Every cable of a robot arm enters through this plate, which closes the box at the back of its foot. From the middle of the box's 226 × 94 mm mouth, x to the robot's left and y up, M5 threads in the box lie at (±123, ±52) and (±70, ±53); the box's face is 274 × 126 mm. Outside go two size 16B connectors at (±32, 0), each with a 35 × 86 mm cut-out and M4 screws at ±16, ±51.5. There is also an M12 air fitting at (-97, 30) and a Ø24 socket at (-93, -20) with M3 screws at ±13. A 56 × 88 mm hatch at (89, 0), screwed at y ±38.5, gives access to batteries on a board inside, whose M3 spacers stand at x 63 and 105, y ±39. An earth lead ends inside at (-70, 20). It must keep dust and splashes out to IP54 and bear the tug of plugs. We need 300 a year.

Sealing settles the thickness. Screws come from both faces, and a thread that ran through would be a leak, so I take 10 mm plate. The deepest M4 thread, with its drill run-out, goes about 8 mm in and leaves nearly 2 mm of metal.

S235 is cheap, takes an earth screw well and cuts cleanly by laser. The outline is 262 × 122 mm with 6 mm corners, just inside the box's face. The two connector cut-outs and the 40 × 66 mm battery window are cut in the same pass, then the small threads are drilled and tapped in a jig. Eight 5.5 mm holes take the M5 screws, all outside the mouth, so the gasket runs unbroken inside them. Only the air fitting's M12 thread goes right through, as its hose must; that fitting has its own seal. Tumbling takes off the sharp edges before painting, which leaves the earth point bare.

The part in FreeCAD (millimetres):

```python
"""Connector plate. Here y counts from the floor, so the middle of the box's mouth lies at (0, 92); the outer face is z = 0, and +z points into the box."""

import math
import FreeCAD as App
import Part
from FreeCAD import Vector

SQUEEZED = 0.8
PITCH = {3: 0.5, 4: 0.7, 5: 0.8, 6: 1, 8: 1.25, 10: 1.5, 12: 1.75, 16: 2}
CLEAR = {3: 3.4, 4: 4.5, 5: 5.5, 6: 6.6, 8: 9, 10: 11, 12: 13.5, 16: 17.5}


def corners(u, v, about=(0, 0)):
    return tuple((about[0] + a * u, about[1] + b * v) for a, b in ((1, 1), (-1, 1), (-1, -1), (1, -1)))


# Screws are given as (d, length, at)
BOX_MID = 92
BOX_PLATE, BOX_T = (262, 122), 10  # thick enough for blind threads
BOX_SCREWS = (5, 20, corners(123, 52, (0, BOX_MID)) + corners(70, 53, (0, BOX_MID)))
PLUGS_AT = ((-32, BOX_MID), (32, BOX_MID))  # heavy connectors, power and signal
PLUG_FLANGE = 5
PLUG_CUTOUT = (35, 86)
PLUG_HOLES = (16, 51.5)
AIR_AT, USER_AT = (-97, 122), (-93, 72)
EARTH_SCREW, TERMINAL_T = (4, 5, ((-70, 112),)), 1
AIR_THREAD = 12
USER_D = 24
USER_FLANGE = 3
USER_HOLES = 13
BOARD_AT = (84, BOX_MID)
STANDOFF_STUD = 5
BOARD_HOLES = corners(21, 39)
CELLS_AT = (-4, 14)
HATCH_T = 3
HATCH_WINDOW = (40, 66)
HATCH_AT = (BOARD_AT[0] + sum(CELLS_AT) / 2, BOX_MID)
HATCH_SCREWS = (4, 8, tuple((HATCH_AT[0], BOX_MID + s * 38.5) for s in (1, -1)))


def rod(d, z0, z1, at):
    """A cylinder between two stations."""
    return Part.makeCylinder(d / 2, abs(z1 - z0), Vector(at[0], at[1], z0), Vector(0, 0, z1 - z0))


def rounded(size, r, at, thickness):
    """A block with rounded upright edges, centred on at."""
    block = Part.makeBox(size[0], size[1], thickness, Vector(at[0] - size[0] / 2, at[1] - size[1] / 2, 0))
    upright = [e for e in block.Edges if e.BoundBox.ZLength > thickness / 2]
    return block.makeFillet(r, upright)


def taps(screws, grip, z, side=1):
    """Blind threads for screws that clamp grip, two pitches deeper than their tips."""
    d, length, at = screws
    pitch = PITCH[d]
    floor = z - side * math.ceil(length - grip + 2 * pitch)
    cuts = []
    for point in at:
        cuts.append(rod(d, z, floor, point))
        cuts.append(rod(round(d - pitch, 1), floor, floor - side * 3 * pitch, point))
    return cuts


def through(d, at, thickness):
    return [rod(d, 0, thickness, point) for point in at]


def socket_screws(at):
    return (3, 8, corners(USER_HOLES, USER_HOLES, at))


BOARD_POSTS = tuple((BOARD_AT[0] + u, BOARD_AT[1] + v) for u, v in BOARD_HOLES)
PLUG_SCREWS = (4, 10, tuple(p for at in PLUGS_AT for p in corners(*PLUG_HOLES, at)))

cuts = through(CLEAR[5], BOX_SCREWS[2], BOX_T)
cuts += through(AIR_THREAD, [AIR_AT], BOX_T)
cuts += through(USER_D + 0.5, [USER_AT], BOX_T)
cuts += taps(PLUG_SCREWS, PLUG_FLANGE + SQUEEZED, 0, -1)
cuts += taps(socket_screws(USER_AT), USER_FLANGE + SQUEEZED, 0, -1)
cuts += taps((3, STANDOFF_STUD, BOARD_POSTS), 0, BOX_T)
cuts += taps(EARTH_SCREW, TERMINAL_T, BOX_T)
cuts += taps(HATCH_SCREWS, HATCH_T + SQUEEZED, 0, -1)
cuts += [rounded(PLUG_CUTOUT, 3, at, BOX_T) for at in PLUGS_AT]
cuts.append(rounded(HATCH_WINDOW, 5, HATCH_AT, BOX_T))

plate = rounded(BOX_PLATE, 6, (0, BOX_MID), BOX_T)
result = plate.cut(cuts).removeSplitter()
Part.show(result)
```
